The left wall of a floor sweeper's frame has its inner face 219 mm from the centre; positions are (rearward, up) from the floor under the axle. Cross members end there in 30 mm tabs: 6 mm thick at (−315, 117) and (75, 43), 4 mm at (40, 350), (130, 350), (−210, 481), (120, 481), upright at (−10, 120), (−10, 420), (−60, 85), and sloping 32° at (−211, 213), (−88, 290). Two more have no tabs and butt against the inner face: a 25 mm square beam centred at (233.5, 498.5), which carries the push handle, and a 25 mm angle rail with its outer corner at (−233, 345). The wheel bracket's 5 mm legs at (±39.5, 76) bring in 650 N, which acts 301.5 mm from the centre. A 150 mm roller leaves sideways at (−152, 75); its cradle swings −7 to 8.5° about an M8 pivot at (−322, 139), with a 15 × 30 bar at (−222, 291). A servo's 20 mm pilot sits at (−34, 130), an M8 bin roller at (232, 359.5). The rear cover's M5 screws come down 208 mm from centre, on a 3° slope. 1,500 yearly.

One plate has to locate all these neighbours, so I laser-cut it from 6 mm S235: the slots and larger holes then come from one program. The slots are 0.25 mm larger than the tabs, so the tabbed members find their places before welding. The two 6 mm ones lie flush with the plate's lower edge: their slots are open below, and they must be clamped upward for tacking. The beam and the angle rail have no tabs, and need a jig.

The thickness lets M4, M5 and M8 screws thread straight into the plate. A 158 mm arch, open below, passes the roller with 4 mm all round. The cradle's bar runs in an arc-shaped slot 37 mm wide, centred on the pivot, because a straight slot would have to be wider. A second arc slot is 62 mm wide. It clears the roller's 57 mm motor in the right plate; here nothing runs through it, and it only keeps the two plates alike.

The upper edge is bent inward along the 3° slope. This flange gives the rear cover's screws a seat with M5 threads and stiffens the edge. There is also a 130 × 110 mm window. At the axle the plate stays whole, because a 20 mm hole there would not serve a torque wrench on the M16 axle nut: a 24 mm socket is about 32 mm across, and the upright cross member at −10 stands 8 mm from the axis, in the way of the wrench's head. The nut must be tightened from below, with a 24 mm open-jaw torque wrench between plate and wheel bracket. The plate is powder-coated after welding.

The model, in CadQuery:

```python
"""Left side plate."""

import math
import cadquery as cq

SIDES = (1, -1)


def tan(degrees):
    return math.tan(math.radians(degrees))


def polar(radius, degrees):
    return cq.Vector(radius * math.cos(math.radians(degrees)), radius * math.sin(math.radians(degrees)))


def sloping(y, z, degrees):
    """A plane across the robot that rises toward the rear."""
    up = polar(1, 90 + degrees)
    return cq.Plane(origin=(0, y, z), xDir=(1, 0, 0), normal=(0, up.x, up.y))


WHEEL_D = 152
AXLE_Z = WHEEL_D / 2
ROLLER_Y, ROLLER_D = -152, 150  # it passes the tyre on its way out of the left door
ROLLER_Z = ROLLER_D / 2
SHELL_WALL = 5
SEAM_Y = -176
SEAM_Z = 552
SEAM_FALL = 3
REAR_SEAM = sloping(SEAM_Y, SEAM_Z, -SEAM_FALL)
BIN_SEAM_Y = 112
BIN_SEAM_LEAN = 11
BIN_FLOOR_Z = 46
DOOR_SCREWS = [(-218, 160), (-112, 250)]
COVER_SCREWS = [(208, y) for y in (130, 325)]  # on the rear seam
DROP_SCREWS = [(0, -27), (0, 27)]
REAR_DROP_AT = (76, 72)


def outline(workplane, points):
    """A closed wire from corners (u, v) or (u, v, radius); the first corner is sharp."""
    corners = [(cq.Vector(p[0], p[1]), p[2] if len(p) > 2 else 0) for p in points]
    wire = workplane.moveTo(*points[0][:2])
    for (before, _), (here, radius), (after, _) in zip(corners, corners[1:], corners[2:] + corners[:1]):
        into, away = (here - before).normalized(), (after - here).normalized()
        bend = into.getAngle(away)
        leg = radius * math.tan(bend / 2)
        start, end = here - into * leg, here + away * leg
        wire = wire.lineTo(start.x, start.y)
        if radius:
            middle = here + (away - into).normalized() * (radius / math.cos(bend / 2) - radius)
            wire = wire.threePointArc((middle.x, middle.y), (end.x, end.y))
    return wire.close()


def bin_seam_y(z):
    return BIN_SEAM_Y + (z - BIN_FLOOR_Z) * tan(BIN_SEAM_LEAN)


FRAME_T = 6
BRACKET_T = 5
PLATE_T = 4
FRAME_X = 219
FRAME_OUT = FRAME_X + FRAME_T
DECK_Z = 120
FILTER_FLOOR_Z = 348
TOP_DECK_Z = 483
BULKHEAD_Y = -12
FRAME_TAIL_Y = 246
BEAM_Z = 486
BEAM_SIZE = 25
FLAP_LEAN = 25
GATE_REACH = 130
ROLLER_AT = cq.Vector(ROLLER_Y, ROLLER_Z)
GATE_AT = (ROLLER_AT + polar(GATE_REACH, FLAP_LEAN)).toTuple()[:2]
SERVO_PILOT_D = 20
SERVO_SCREWS = [(-8, 57), (8, 57)]
TUNNEL_KNEE = cq.Vector(-267, 180)
TUNNEL_SLOPE = 32
RAMP_Y = -62
BIN_SWITCH_AT, BIN_SWITCH_SCREWS, SAFETY_AT, SAFETY_SIZE = (70, 230), [(-22, 0), (22, 0)], (84, 300), (100, 60, 36)  # on the left side plate
SAFETY_SCREWS = [(s * (SAFETY_SIZE[0] / 2 + 6), 0) for s in SIDES]
TOP_ROLLER_AT = (232, 359.5)
CLIP_SCREW_Y = 12
CLIP_Z = (170, 300)
PULLEY_TEETH = (48, 14)
BELT_PITCH = 5
BELT_LENGTH = 565
PULLEY_R = [teeth * BELT_PITCH / math.tau for teeth in PULLEY_TEETH]
FREE_RUN = BELT_LENGTH - math.pi * sum(PULLEY_R)
BELT_CENTRES = (FREE_RUN + math.sqrt(FREE_RUN ** 2 - 8 * (PULLEY_R[0] - PULLEY_R[1]) ** 2)) / 4
MOTOR_ANGLE = 128
LIFT_ANGLES = (-7, 8.5)
PIVOT_AT = cq.Vector(-322, 139)
LIFT_BAR_AT = cq.Vector(-222, 291)
MOTOR_AT = ROLLER_AT + polar(BELT_CENTRES, MOTOR_ANGLE)
BRUSH_PIVOT_Y = -287
BRUSH_PIVOT_Z = 165
TAB_L = 30
TAB_PLAY = 0.25
TUNNEL_TABS = [TUNNEL_KNEE + polar(along, TUNNEL_SLOPE) + polar(PLATE_T / 2, TUNNEL_SLOPE - 90) for along in (65, 210)]
TABS = {
    "deck": [(-315, DECK_Z - FRAME_T / 2, 0, FRAME_T)],
    "shelf": [(75, BIN_FLOOR_Z - FRAME_T / 2, 0, FRAME_T)],
    "filter floor": [(y, FILTER_FLOOR_Z + PLATE_T / 2, 0, PLATE_T) for y in (40, 130)],
    "top deck": [(y, TOP_DECK_Z - PLATE_T / 2, 0, PLATE_T) for y in (-210, 120)],
    "bulkhead": [(BULKHEAD_Y + PLATE_T / 2, z, 90, PLATE_T) for z in (120, 420)],
    "ramp": [(RAMP_Y + PLATE_T / 2, 85, 90, PLATE_T)],
    "tunnel": [(at.x, at.y, TUNNEL_SLOPE, PLATE_T) for at in TUNNEL_TABS],
}
WHEEL_BRACKET_Y = 42


def shifted(at, places):
    return [(at[0] + u, at[1] + v) for u, v in places]


def swept_slot(workplane, point, width):
    """The slot in which a point of the cradle runs between the two ends of its lift."""
    arm = point - PIVOT_AT
    reach, angle = arm.Length, math.degrees(math.atan2(arm.y, arm.x))
    low, high = (angle + lift for lift in LIFT_ANGLES)

    def at(radius, degrees, beyond=0):
        spot = PIVOT_AT + polar(radius, degrees) + polar(beyond, degrees + 90)
        return spot.x, spot.y

    inner, outer = reach - width / 2, reach + width / 2
    return (
        workplane.moveTo(*at(outer, low))
        .threePointArc(at(outer, angle), at(outer, high))
        .threePointArc(at(reach, high, width / 2), at(inner, high))
        .threePointArc(at(inner, angle), at(inner, low))
        .threePointArc(at(reach, low, -width / 2), at(outer, low))
        .close()
    )


side = cq.Workplane("YZ", origin=(FRAME_X, 0, 0))  # u = y, v = z, depth = x
rear, front = (REAR_SEAM.toWorldCoords((0, v, -22)).toTuple()[1:] for v in (345, 25))
beam_top = BEAM_Z + BEAM_SIZE + 1

plate = outline(side, [
    (-345, DECK_Z - FRAME_T), (-268, DECK_Z - FRAME_T, 6), (-236, 40, 4),
    (bin_seam_y(40) - 6, 40, 4), (bin_seam_y(344) - 6, 344, 6),
    (FRAME_TAIL_Y, 344, 3), (FRAME_TAIL_Y, beam_top),
    (rear[0] + 8, beam_top, 2), (rear[0] + 8, 498, 3), (rear[0], 498, 3), rear,
    front, (front[0] - 2, 490, 4), (-258, 490, 8),
    (-300, 400, 30), (-300, 340, 30), (-345, 290, 30),
]).extrude(FRAME_T)

for point, width in ((MOTOR_AT, 62), (LIFT_BAR_AT, 37)):
    plate = plate.cut(swept_slot(side, point, width).extrude(FRAME_T))

slots = [tab for member in TABS.values() for tab in member]
slots += [(s * (WHEEL_BRACKET_Y - BRACKET_T / 2), AXLE_Z, 90, BRACKET_T) for s in SIDES]
for y, z, slope, thickness in slots:
    plate = plate.cut(
        side.transformed(rotate=(0, 0, slope), offset=(y, z, 0))
        .rect(TAB_L + TAB_PLAY, thickness + TAB_PLAY)
        .extrude(FRAME_T)
    )

# the fan blows out here
plate = plate.cut(side.center(-120, 400).rect(130, 110).extrude(FRAME_T).edges("|X").fillet(15))

holes = [
    (ROLLER_D + 8, [(ROLLER_Y, ROLLER_Z)]),
    (8.2, [(PIVOT_AT.x, PIVOT_AT.y)]),
    (16, [(BRUSH_PIVOT_Y, BRUSH_PIVOT_Z)]),
    (5, DOOR_SCREWS),
    (8, [TOP_ROLLER_AT]),
    (4, [(CLIP_SCREW_Y, z) for z in CLIP_Z]),
    (20, [BIN_SWITCH_AT]),
    (SERVO_PILOT_D + 0.2, [GATE_AT]),
    (4, shifted(BIN_SWITCH_AT, BIN_SWITCH_SCREWS) + shifted(SAFETY_AT, SAFETY_SCREWS) + shifted(GATE_AT, SERVO_SCREWS)),
    (4, shifted(REAR_DROP_AT, [(v, u) for u, v in DROP_SCREWS])),
]
for diameter, places in holes:
    plate = plate.cut(side.pushPoints(places).circle(diameter / 2).extrude(FRAME_T))

# bent flange under the rear seam
flange_top = -SHELL_WALL - 0.2
flange_plane = cq.Plane(origin=REAR_SEAM.toWorldCoords((0, 345, 0)), xDir=(1, 0, 0), normal=REAR_SEAM.yDir * -1)
flange = outline(cq.Workplane(flange_plane), [
    (FRAME_OUT, -22), (FRAME_OUT, flange_top, 2 * FRAME_T), (198.5, flange_top),
    (198.5, flange_top - FRAME_T), (FRAME_X, flange_top - FRAME_T, FRAME_T), (FRAME_X, -22),
]).extrude(320)
cover_holes = cq.Workplane(REAR_SEAM).pushPoints(COVER_SCREWS).circle(5 / 2).extrude(-14)

result = plate.union(flange).cut(cover_holes)
```
